A hoe is clamped to a 30 mm square tool tube by a hand lever with an M8 × 32 stud, and this part is the nut that the stud works in, at the rear of the clamp; 240 are needed a year. From the tube's centre, rearward, it fits between two 5 mm steel plates 31 mm apart and 45 mm wide that end at 52 mm, and between two 5 mm cheeks that are welded across the plates' edges; the lever's hub stands at 55 mm when tight, and the pad that it pushes has its back at 23 mm and must be able to retreat 3 mm. A hand on the 63 mm lever gives up to about 4 kN, again and again, with soil on the thread.

The part has to hold a thread and keep the two plates apart, and a solid block does both. It fills the 31 mm gap and the 45 mm width, so its edges lie flush with the plates for welding.

Its length is what can be chosen. Between the retreating pad at 26 mm and the lever's hub at 55 mm there is room for 29 mm. The block takes 25 mm, from 27 to 52 mm. That leaves 3 mm for tightening further, and gives just over three diameters of M8 thread, which spreads the wear of gritty use.

At this load mild steel S235 is strong enough, and it welds to the plates without preheating. The blocks are sawn from 45 × 25 mm flat bar, 31 mm long. The hole goes right through, so dirt is pushed out. It is tapped after welding, when heat can no longer pull the thread out of true.

The part in build123d (millimetres):

```python
"""Clamp block. x runs forward from its rear face, which lies 52 mm behind the tube's centre; z runs from plate to plate."""

from build123d import *

CLAMP_W = 45
CLAMP_GAP = 31
CLAMP_BLOCK_L = 25
STANDING = (Align.CENTER, Align.CENTER, Align.MIN)


def bore(plane, diameter, depth, *places):
    """Holes from a plane, along its normal."""
    with Locations(plane), Locations(*places or [(0, 0)]):
        Cylinder(diameter / 2, depth, align=STANDING, mode=Mode.SUBTRACT)


with BuildPart() as nut:
    Box(CLAMP_BLOCK_L, CLAMP_W, CLAMP_GAP, align=(Align.MIN, Align.CENTER, Align.CENTER))
    bore(Plane.YZ, 8, CLAMP_BLOCK_L)

result = nut.part
```
